Two small pistons throw the main air valve of a diaphragm pump, one at each end of its carriage. X is measured along the piston's axis from the middle of the valve housing, with the carriage at mid-travel.

The carriage has a fork wall from X14.5 to X17 with a slot 5.4 mm wide, and behind it a pocket 9.6 mm wide that starts at X11.8. It must be able to pull and push the piston, and it drops in from above. The piston slides in a bronze bush of 18 mm bore, from X32 to X52, and takes a 12 × 18 × 4.5 mm U-cup. The air cover's flat face at X55 must stop it after 4.5 mm of outward travel.

Supply air, up to 8.4 bar, always acts on the inner side. The outer side is supplied or vented, and air must get in there even when the piston rests on the stop. The air is dry; grease is applied only at assembly. Temperature is 5 to 60 °C. We need 10,000 a year.

When its outer side is vented, the piston pulls the carriage with 0.84 × π × 9² = 214 N. That is light enough for acetal, which slides well on bronze with little grease, and injection moulding forms the neck and seal groove without machining.

The inner end is a 9 mm knob behind a neck 5 mm across and 3 mm long. The fork drops over the neck with a little play, so the piston doesn't disturb how the carriage sits. The neck is the weakest section: 214 / 19.6 = 11 MPa.

Between neck and head the shank is only 9 mm across, so supply air flows past it to the seal. The head is 17.8 mm across and keeps the U-cup inside the bush over the whole travel.

Length is 38.2 mm, which puts the nose on the air cover after 4.5 mm. A notch 2 mm wide across the nose lets air under it for the return. A tapered hole from the outer end cores out the thick middle. The mould parts along the axis, with a slide for that hole.

CAD program (build123d, mm):

```python
"""Piston. Its nose stops on the air cover's bare face; a notch lets the air under it.

Z runs outward along the axis from the knob's inner end, which lies at X12.3 with the carriage at mid-travel.
"""

from build123d import *

CUT = Mode.SUBTRACT
AIR_COVER_X = 55
MAIN_PORTS = (9, 5, 22)
PISTON_D = 18
NECK_D = 5
KNOB_L = 2
NECK_L = 3
NOSE_L = 3
PISTON_TIP = 12.3
PISTON_GROOVE = (12, 26.5, 32)
VALVE_TRAVEL = MAIN_PORTS[0]
PISTON_L = AIR_COVER_X - VALVE_TRAVEL / 2 - PISTON_TIP


def revolved(*points):
    """A round body about Z from its half section; a third number rounds that corner."""
    with BuildPart() as body:
        with BuildSketch(Plane.XZ) as section:
            Polygon(*[p[:2] for p in points], align=None)
            for r, z, radius in [p for p in points if len(p) == 3]:
                fillet(section.vertices().sort_by_distance((r, z, 0))[0], radius)
        revolve(axis=Axis.Z)
    return body.part


r, neck, back, (root, start, end) = PISTON_D / 2 - 0.1, KNOB_L + NECK_L, PISTON_L - NOSE_L, PISTON_GROOVE
with BuildPart() as piston:
    add(revolved((0, 0), (4.5, 0.1), (4.5, KNOB_L - 0.05), (NECK_D / 2, KNOB_L), (NECK_D / 2, neck), (4.5, neck + 0.05),
                 (4.5, start - 3.5), (r, start - 3), (r, start - 0.1), (root / 2, start), (root / 2, end), (r, end + 0.1),
                 (r, back - 0.5), (root / 2, back), (root / 2, PISTON_L), (3, PISTON_L), (1.7, neck + 2.5), (0, neck + 2.5)))
    with Locations((0, 0, PISTON_L)):
        Box(2, PISTON_D, NOSE_L, mode=CUT)

result = piston.part
```
